Inside a C19 connector, three of these grip the inlet's flat blades. Datum: connector face z = 0, blade on the z axis.

- Blade 6 mm wide in x and 1.9 to 2.0 thick in y, pushed in from the front.
- 16 A without a break, warming by 45 K at most.
- Each contact holds its blade with at least 3.4 N and lets go below 16 N.
- No metal nearer than 5 mm to the face.
- It sits in a rigid chamber, 6.7 x 5.1 mm at the front and 7 x 5.4 at z = 18. There the chamber steps out to a seat of 9 x 5.4, which ends at z = 20.5.
- A cover shuts the seat from z = 20.5 to 24. Only a flat tail, up to 6.2 mm wide, can pass, along the seat's +y side.
- A 1.6 mm stranded conductor is joined behind the cover, by z = 32.
- 600,000 a year.

Spring, conductor and joint can all be one strip: half-hard brass, 0.7 mm, from a progressive die, then tinned.

A box of 9 x 5.4 mm fills the seat and rests on its step. From it a whole leaf on one side and two half leaves on the other reach forward to 5.3 mm behind the face. They shut to 1.5 mm and touch 10.7 mm from their roots. A 2 mm blade bends each side by 0.25 mm: 3 x 110,000 x 0.177 x 0.25 / 10.7³ = 12 N, at 250 MPa, below the strip's yield of 330.

With the gap held to 1.4 to 1.6 mm and rigid roots, the loosest pair holds 2 x 7.1 x 0.3 = 4.3 N. The tightest needs 2 x 14.3 x 0.4 = 11.4 N.

The stem uses the full 6.2 mm width, which gives 4.3 mm² for 16 A. A barrel with a 2 mm bore is rolled from its edge and crimped on the strands; the last 3.5 mm stand clear for the die. Grip and warming are to be tested; the fold to the barrel, 2.5 mm², is the narrowest section.

The model, in CadQuery:

```python
"""Contact."""

import cadquery as cq

BARREL_ARC, CRIMP_L = 300, 3.5
CONTACT_T, CONTACT_BEND_R = 0.7, 0.7  # half-hard brass strip, which yields at 330 MPa or more
BOX_W, BOX_H, BOX_Z, BOX_END, SEAM = 9, 5.4, 18, 20.5, 0.2
BOX_Y, BOX_R = (BOX_H - CONTACT_T) / 2, CONTACT_BEND_R + CONTACT_T
LEAF_W = BOX_W - 2 * BOX_R  # the stem's width too: 4.3 mm2 for 16 A
LEAF_PATH, LEAF_BEND_R = [(BOX_Y, BOX_Z), (BOX_Y, BOX_Z - CONTACT_T), (1.02, 6.8), (1.8, 5.5)], 1.8
CONNECTOR_CRIMP_Z, CONTACT_BARREL_D, CONTACT_BARREL_L = 32, 2, 7
CONTACT_BARREL = (LEAF_W / 2, BOX_Y - (CONTACT_BARREL_D + CONTACT_T) / 2)


def beside(path, distance):
    """The points of a polyline that runs at a distance to the left of a middle line."""
    points = [cq.Vector(*p) for p in path]
    normals = [cq.Vector(0, 0, 1).cross((b - a).normalized()) for a, b in zip(points, points[1:])]
    normals = [normals[0], *normals, normals[-1]]
    offset = [p + (m + n) * (distance / (1 + m.dot(n))) for p, m, n in zip(points, normals, normals[1:])]
    return [(p.x, p.y) for p in offset]


def make_leaf():
    """The leaf on the +y side, bent from flat sheet."""
    left, right = beside(LEAF_PATH, CONTACT_T / 2), beside(LEAF_PATH, -CONTACT_T / 2)

    def bend(y, z):
        return cq.selectors.NearestToPointSelector((0, y, z))

    return (
        cq.Workplane("YZ")
        .polyline(left + right[::-1])
        .close()
        .extrude(LEAF_W / 2, both=True)
        .edges(bend(*right[1]) + bend(*left[2]))
        .fillet(LEAF_BEND_R)
        .edges(bend(*left[1]) + bend(*right[2]))
        .fillet(LEAF_BEND_R + CONTACT_T)
    )


def make_barrel():
    """A crimp barrel, rolled clockwise from a web that meets it at +y. A lip of the web runs to its end."""
    wall = (
        cq.Workplane("YZ", origin=(*CONTACT_BARREL, CONNECTOR_CRIMP_Z))
        .center((CONTACT_BARREL_D + CONTACT_T) / 2, -CONTACT_BARREL_L / 2)
        .rect(CONTACT_T, CONTACT_BARREL_L)
    )
    axis = -(CONTACT_BARREL_D + CONTACT_T) / 2
    rolled = wall.revolve(BARREL_ARC, (axis, 0, 0), (axis, -1, 0), combine=False)
    lip = (
        cq.Workplane("YZ", origin=(*CONTACT_BARREL, CONNECTOR_CRIMP_Z))
        .center((CONTACT_BARREL_D + CONTACT_T) / 2, -CONTACT_BARREL_L / 2)
        .rect(CONTACT_T, CONTACT_BARREL_L)
        .extrude(-CONTACT_T)
    )
    return rolled.union(lip)


def make_contact():
    box = (
        cq.Workplane("XY", origin=(0, 0, BOX_Z))
        .box(BOX_W, BOX_H, BOX_END - BOX_Z, centered=(True, True, False))
        .edges("|Z")
        .fillet(BOX_R)
        .faces("|Z")
        .shell(-CONTACT_T)
    )
    leaf = make_leaf()
    seam = cq.Workplane("XY", origin=(0, -BOX_H / 2, 0)).box(
        SEAM, BOX_H / 2, BOX_END, centered=(True, False, False)
    )
    stem = cq.Workplane("XY", origin=(0, BOX_Y, BOX_END)).box(
        LEAF_W, CONTACT_T, CONNECTOR_CRIMP_Z - CRIMP_L - BOX_END, centered=(True, True, False)
    )
    return box.union(leaf).union(leaf.mirror("XZ")).cut(seam).union(stem).union(make_barrel())


result = make_contact()
```
